In the waist of a painting robot, six leads of up to 14 mm, centred on a 15 mm radius, must pass upward through a greased reducer, and this fixed piece keeps grease and leads apart. Heights count from the underside of the base's boss, where it is fixed from below: the boss has four M5 threads on a 76 mm circle, a 63.2 mm step 2.7 deep for an O-ring of 2 mm cord, and then a 60 mm bore up to 28; a gear with a 63 mm bore spins round it from 54 to 141, a lip seal for a 60 mm shaft sits in the turret from 142 to 150, and a rubber grommet begins at 154. The turret turns 170° each way at up to 25 rpm, screw heads leave 116 mm across below the boss, and 200 are needed a year.

The piece is a seal shaft outside and a cable duct inside. I turn it from C45, because the lip needs a round steel surface. Turning leaves a fine spiral that can carry grease under the lip, so the outside is then plunge ground to Ra 0.2 to 0.8 µm where the lip runs. The seal runs at only π x 0.06 x 25 / 60 = 0.08 m/s, so I leave the steel unhardened.

The outside is 59.97 mm, which slides into the 60 mm bore and clears the spinning gear by 1.5 mm. It ends at 153, 3 mm above the seal and 1 mm below the grommet. The sleeve comes up from below, against a lip that faces down, toward the grease, and can fold. A plain 1 mm chamfer would be too small and too steep: it would start at 58 mm and 45°, where a seal for a 60 mm shaft needs about 56 mm and 15 to 30°. So a cone opens the lip: it starts at 56 mm and widens at 26° over 4 mm, from 153 down to 149, which stays clear of the lip's track at about 144.

The leads reach out to 22 mm from the axis. A 52 mm bore leaves them 4 mm to move in and keeps a 4 mm wall. Both mouths are chamfered, so that the leads don't rub on an edge: the lower one by 1.5 mm, and the upper one by 1 mm, so that a 1 mm rim is left inside the cone.

An 88 mm flange, 5 mm thick, takes the four screws and closes the O-ring's step.

CAD program (build123d, mm):

```python
"""Cable sleeve, the way up it is fitted. z = 0 is the floor under the robot; the brief's heights count from z = 122."""

import math
from typing import NamedTuple
from build123d import *

PLAY = 0.03  # a spigot's clearance on its diameter
PITCH = {2: 0.4, 3: 0.5, 4: 0.7, 5: 0.8, 6: 1, 8: 1.25, 10: 1.5, 12: 1.75}
TAP_DRILL = {2: 1.6, 3: 2.5, 4: 3.3, 5: 4.2, 6: 5, 8: 6.8, 10: 8.5, 12: 10.2}
CLEAR = {2: 2.4, 3: 3.4, 4: 4.5, 5: 5.5, 6: 6.6, 8: 9, 10: 11, 12: 13.5}
POINT = 140  # drill point
ADD = Mode.ADD
CUT = Mode.SUBTRACT


def xyz(axis, level, spot=(0, 0)):
    """The point at that level along an axis; a spot is (y, z) on X, (x, z) on Y and (x, y) on Z."""
    u, v = spot[:2]
    return Vector({"X": (level, u, v), "Y": (u, level, v), "Z": (u, v, level)}[axis[-1]])


def way(side):
    return xyz(side, -1 if side[0] == "-" else 1)


def facing(side, level, spot=(0, 0), turn=0):
    """A place whose z points to that side."""
    return Plane(xyz(side, level, spot), xyz(side, 0, (1, 0)), way(side)).location * Rot(0, 0, turn)


def polar(r, angle, centre=(0, 0)):
    return centre[0] + r * math.cos(math.radians(angle)), centre[1] + r * math.sin(math.radians(angle))


def ring(pcd, count, start=0, centre=(0, 0)):
    return [polar(pcd / 2, start + 360 * k / count, centre) for k in range(count)]


def corners(points, closed=True):
    """Each corner as (in, middle of its arc or None, out). A third number rounds a corner; a negative one chamfers it."""
    out = []
    for k, p in enumerate(points):
        here, size = Vector(p[:2]), p[2] if len(p) > 2 else 0
        if not size or not closed and k in (0, len(points) - 1):
            out.append((here, None, here))
            continue
        a, b = ((Vector(q[:2]) - here).normalized() for q in (points[k - 1], points[(k + 1) % len(points)]))
        half = math.radians(a.get_angle(b)) / 2
        back = size / math.tan(half) if size > 0 else -size
        middle = here + (a + b).normalized() * (size / math.sin(half) - size) if size > 0 else None
        out.append((here + a * back, middle, here + b * back))
    return out


def sketch(points, place=lambda p: p):
    """A flat face inside these corners."""
    edges, marks = [], corners(points)
    for (a, middle, b), (after, _, _) in zip(marks, marks[1:] + marks[:1]):
        if middle is not None:
            edges.append(Edge.make_three_point_arc(place(a), place(middle), place(b)))
        elif (a - b).length > 1e-6:
            edges.append(Edge.make_line(place(a), place(b)))
        if (b - after).length > 1e-6:
            edges.append(Edge.make_line(place(b), place(after)))
    return Face(Wire(edges))


def turned(axis, profile, centre=(0, 0), mode=ADD, side=1):
    """Revolves a profile of (diameter, level), drawn on that side, about an axis."""
    half = [(p[0] / 2, *p[1:]) for p in profile]
    face = sketch(half, lambda p: xyz(axis, p.Y, (centre[0] + side * p.X, centre[1])))
    return revolve(face, Axis(xyz(axis, 0, centre), way(axis)), mode=mode)


def cone_tip(d, angle=POINT):
    return d / 2 / math.tan(math.radians(angle / 2))


class Holes(NamedTuple):
    """A pattern of holes that start at a level and run in from a side. kind: drill, ream or tap; head: counterbore (d, depth)."""

    side: str
    level: float
    spots: list
    d: float
    depth: float
    kind: str = "drill"
    through: bool = True
    head: tuple = (0, 0)

    @property
    def drilled(self):
        """Depth of the drill's full diameter."""
        return self.depth + (0 if self.through else {"drill": 0, "ream": 1, "tap": 3 * PITCH.get(self.d, 1.5)}[self.kind])

    @property
    def drill(self):
        return {"drill": self.d, "ream": round(self.d - 0.2, 2), "tap": TAP_DRILL.get(self.d, self.d - 1.5)}[self.kind]

    def seats(self, lift=0):
        """Where the screws' heads bear."""
        return [facing(self.side, self.level, s) * Pos(0, 0, lift - self.head[1]) for s in self.spots]

    def threads(self):
        ends = [(p.position, (p * Pos(0, 0, self.head[1] - self.depth)).position) for p in self.seats()]
        return [{"male": False, "d": self.d, "pitch": PITCH[self.d], "from": list(a), "to": list(b)} for a, b in ends]


def clearance(side, level, spots, m, depth, sunk=0):
    return Holes(side, level, spots, CLEAR[m], depth, head=({2: 4.4, 3: 6, 4: 8, 5: 10, 6: 11, 8: 15, 10: 18, 12: 20}[m], sunk) if sunk else (0, 0))


def tapped(side, level, spots, m, depth, through=False):
    return Holes(side, level, spots, m, depth, "tap", through)


def drill(*patterns):
    tools = []
    for h in patterns:
        profile = [(0, 0), *([(h.head[0], 0), (h.head[0], -h.head[1])] if h.head[1] else []), (h.d, -h.head[1]), (h.d, -h.depth)]
        if h.drilled > h.depth:
            profile += [(h.drill, -h.depth), (h.drill, -h.drilled)]
        profile.append((0, -h.drilled - (0 if h.through else cone_tip(h.drill))))
        tool = Solid.revolve(sketch([(d / 2, z) for d, z in profile], lambda p: Vector(p.X, 0, p.Y)), 360, Axis.Z)
        tools += [facing(h.side, h.level, s) * tool for s in h.spots]
    add(tools, mode=CUT)


BOSS_Z = 122  # underside of the deck's boss
SLEEVE_D, SLEEVE_BORE = 60, 52
SLEEVE_LEAD = (56, 4)  # the cone that opens the seal's lip: d at its tip, length
SLEEVE_TAPS = tapped("-Z", BOSS_Z, ring(76, 4, 45), 5, 11)
DECK_TOP = 282
SLEEVE_Z, SLEEVE_FLANGE = (BOSS_Z - 5, DECK_TOP - 7), 88
SLEEVE_HOLES = clearance("-Z", SLEEVE_Z[0], SLEEVE_TAPS.spots, 5, BOSS_Z - SLEEVE_Z[0])
SLEEVE_OUTSIDE = [(SLEEVE_LEAD[0], SLEEVE_Z[1]), (SLEEVE_D - PLAY, SLEEVE_Z[1] - SLEEVE_LEAD[1]), (SLEEVE_D - PLAY, BOSS_Z), (SLEEVE_FLANGE, BOSS_Z), (SLEEVE_FLANGE, SLEEVE_Z[0])]
SLEEVE_INSIDE = [(SLEEVE_BORE, SLEEVE_Z[0], -1.5), (SLEEVE_BORE, SLEEVE_Z[1], -1)]

with BuildPart() as sleeve:
    turned("Z", SLEEVE_OUTSIDE + SLEEVE_INSIDE)
    drill(SLEEVE_HOLES)

result = sleeve.part
```
